- Holds a crank or a link of a small claw at its working height above the frame plate.
- Sits on an M3 pivot screw, between the plate below and a 3 mm aluminium crank or link that turns on top of it.
- Height: 3.5 mm, level with a neighbouring crank on a servo horn, whose teeth must meet this one's over their full thickness.
- Two of the pivots stand 9 mm apart, each with its own spacer.
- Motion: about 70° back and forth, slow, lightly loaded; the screw's nut is set just free.
- Each claw takes three, which makes 3,000 a year.

The moving aluminium rubs on this piece at every grip, so I make it of acetal, which slides well on metal and does not gall. Seven 0.5 mm washers would give the same height, but that is 21 loose pieces in each claw.

It is a plain sleeve, 6.5 mm across and 3.5 mm high. Where two stand 9 mm apart, 2.5 mm stays free between them. The 3.2 mm bore slips over the M3 screw, which does the guiding; the spacer only sets the height.

It is turned from rod: faced, turned, drilled and parted off in one chucking. The 0.3 mm chamfer is on the outer edge of one end only, the one the tool can reach before parting, so no piece has to be gripped a second time.

The model, in CadQuery:

```python
"""Pivot spacer."""

import cadquery as cq

M3_HOLE = 3.2
WASHER_T = 0.5
CLAW_T = 3
SPACER_D, SPACER_CHAMFER = 6.5, 0.3  # under the idler crank and the upper links
SPACER_L = CLAW_T + WASHER_T

result = (
    cq.Workplane("XY")
    .circle(SPACER_D / 2)
    .extrude(SPACER_L)
    .faces(">Z")
    .edges()
    .chamfer(SPACER_CHAMFER)
    .faces(">Z")
    .workplane()
    .hole(M3_HOLE)
)
```
